Nine spring contacts in a robot tool changer need a carrier whose front is level with the tool face. Take the middle of that front's lower edge as datum, Y up and Z to the tool. The contacts have 2 mm barbed barrels with 2.6 mm collars that seat 1.8 mm below the front, and 2.4 mm sprung heads that stand 1 mm proud of it; five stand at Y = 10.5 and four at Y = 5.5, 3.5 mm apart, each with 24 V and 2 A. They are pressed in, then wires are soldered to their tails right behind the carrier. M3 pan-head screws at X = ±12.5, Y = 5.5 hold it to the changer's plate, with a wiring housing between that is pinned to the carrier by four 1.5 mm spring pins, at X = ±12.5, Y = 14.5 and X = ±7.5, Y = 7.5. A D-sub plug enters from above at Y = 22, centred at Z = -7; its rear shell is 19.3 x 10.7 mm and 4 mm deep. There are 15.5 mm of room to each side. Yearly need: 400.

Soldering decides the material. A thermoplastic could soften round a hot barrel and let it go, so the carrier is phenolic laminate, a thermoset that also insulates. It is milled to 30.5 x 22 x 4 mm, which suits 400 a year without a mould.

Each contact has a 2 mm hole that its barb bites into, with a 2.8 mm counterbore, 1.8 mm deep, so the head can sink in when the tool presses it. The M3 heads lie in counterbores of 2.4 mm, level with the front, and 1.6 mm of laminate is left under them. These counterbores are 6.4 mm wide, reach X = ±15.7 and so open through the carrier's sides at ±15.25; the 5.6 mm heads stand out there by 0.05 mm, which leaves 0.2 mm to the end of the room. From Y = 17.6 up, the back is cut away to 1.5 mm from the front: the D-sub's rear shell comes to within 1.65 mm of the face and needs that well. Four 1.5 mm holes take the pins that join the carrier to its housing. The top front edge is chamfered by 0.5 mm.

The part in CadQuery (millimetres):

```python
"""Probe block."""

import cadquery as cq

MODULE_W = 30.5
MODULE_H = 22
MODULE_R = 1
MODULE_EDGE = 0.5  # chamfer along the top of its face
FRONT_T = 4
PROBE_PITCH, PROBE_ROWS = 3.5, ((5, 10.5), (4, 5.5))
PROBE_D = 2
PROBE_BORE_D = 2.8
PROBE_BORE_DEPTH = 1.8
MODULE_SCREW_X, MODULE_SCREW_Y, MODULE_SCREW_D, MODULE_BORE_D, MODULE_BORE_DEPTH = 12.5, 5.5, 3.2, 6.4, 2.4
SPRING_PIN_D, SPRING_PIN_AT = 1.5, ((12.5, 14.5), (7.5, 7.5))
DIMPLE_Y, DIMPLE_R, DIMPLE_DEPTH = 15.5, 2, 0.45
WELL_W = 19.7
WELL_R = 1.2
WELL_FRONT = (17.6, -1.5)
SIDES = (-1, 1)
MODULE_SCREWS = [(side * MODULE_SCREW_X, MODULE_SCREW_Y) for side in SIDES]
SPRING_PINS = [(side * x, y) for x, y in SPRING_PIN_AT for side in SIDES]
PROBES = [(((count - 1) / 2 - i) * PROBE_PITCH, y) for count, y in PROBE_ROWS for i in range(count)]  # 1 to 5 and 6 to 9, from the right

well = (
    cq.Workplane("XY", origin=(0, WELL_FRONT[0], WELL_FRONT[1] - FRONT_T))
    .box(WELL_W, MODULE_H - WELL_FRONT[0], FRONT_T, centered=(True, False, False))
    .edges("|Z and <Y")
    .fillet(WELL_R)
)

dimple = cq.Workplane("XY", origin=(0, DIMPLE_Y, DIMPLE_R - DIMPLE_DEPTH)).sphere(DIMPLE_R)

block = (
    cq.Workplane("XY", origin=(0, 0, -FRONT_T))
    .box(MODULE_W, MODULE_H, FRONT_T, centered=(True, False, False))
    .edges("|Z and <Y")
    .fillet(MODULE_R)
    .edges(">Y and >Z")
    .chamfer(MODULE_EDGE)
    .cut(well)
    .faces(">Z")
    .workplane(origin=(0, 0, 0))
    .pushPoints(PROBES)
    .cboreHole(PROBE_D, PROBE_BORE_D, PROBE_BORE_DEPTH)
    .pushPoints(MODULE_SCREWS)
    .cboreHole(MODULE_SCREW_D, MODULE_BORE_D, MODULE_BORE_DEPTH)
    .pushPoints(SPRING_PINS)
    .hole(SPRING_PIN_D)
    .cut(dimple)
)

result = block
```
